Behind the guide rail of a travelling carriage, something has to receive the rail's screws inside a slotted aluminium beam.

- The rail is 1360 mm long, with 23 M5 screws at 60 mm pitch, the middle one at mid-length.
- The screws reach 9 mm below the beam's face.
- The slot's mouth is 8.2 mm wide through a 2.5 mm lip. Behind the lip it is 16 mm wide to a depth of 5.5 mm, then narrows evenly to 8 mm at 9.5 mm, its floor.
- The slot is open at the beam's ends.
- As the carriage passes, one screw may be pulled with 700 N.
- All threads must line up with the rail without fiddling.
- Needed: 120 a year, for dry indoor use.

Twenty-three loose nuts would each have to be found through the rail's holes. One strip with all the threads needs lining up once, so I make it 1360 mm long with M5 threads at 60 mm pitch.

The section is 11 x 5 mm. Being wider than the 8.2 mm mouth, it bears 1.4 mm on the lip at each side. Its back lies 7.5 mm deep, where the slot has narrowed to 12 mm, so it still slides in from the end with 0.5 mm per side. The screws pass through it and stop 0.5 mm above the slot's floor.

Mild steel gives a sound thread in 5 mm. At 700 N the thread shears over roughly 39 mm², about 18 MPa. Bright flat bar is stocked 12 x 5 mm, which would have no play at its back, so the strip is sawn from that, milled to 11 mm wide with 0.5 mm off each edge, drilled and tapped, then zinc plated.

CAD program (CadQuery, mm):

```python
"""Nut strip."""

import cadquery as cq

SLOT_LIP = 2.5
TRACK_L = 1360
TRACK_HOLES = [60 * k for k in range(-11, 12)]

result = (
    cq.Workplane("XY", origin=(0, 0, -SLOT_LIP - 5))
    .rect(TRACK_L, 11)
    .extrude(5)
    .pushPoints([(x, 0) for x in TRACK_HOLES])
    .circle(5 / 2)
    .cutThruAll()
)
```
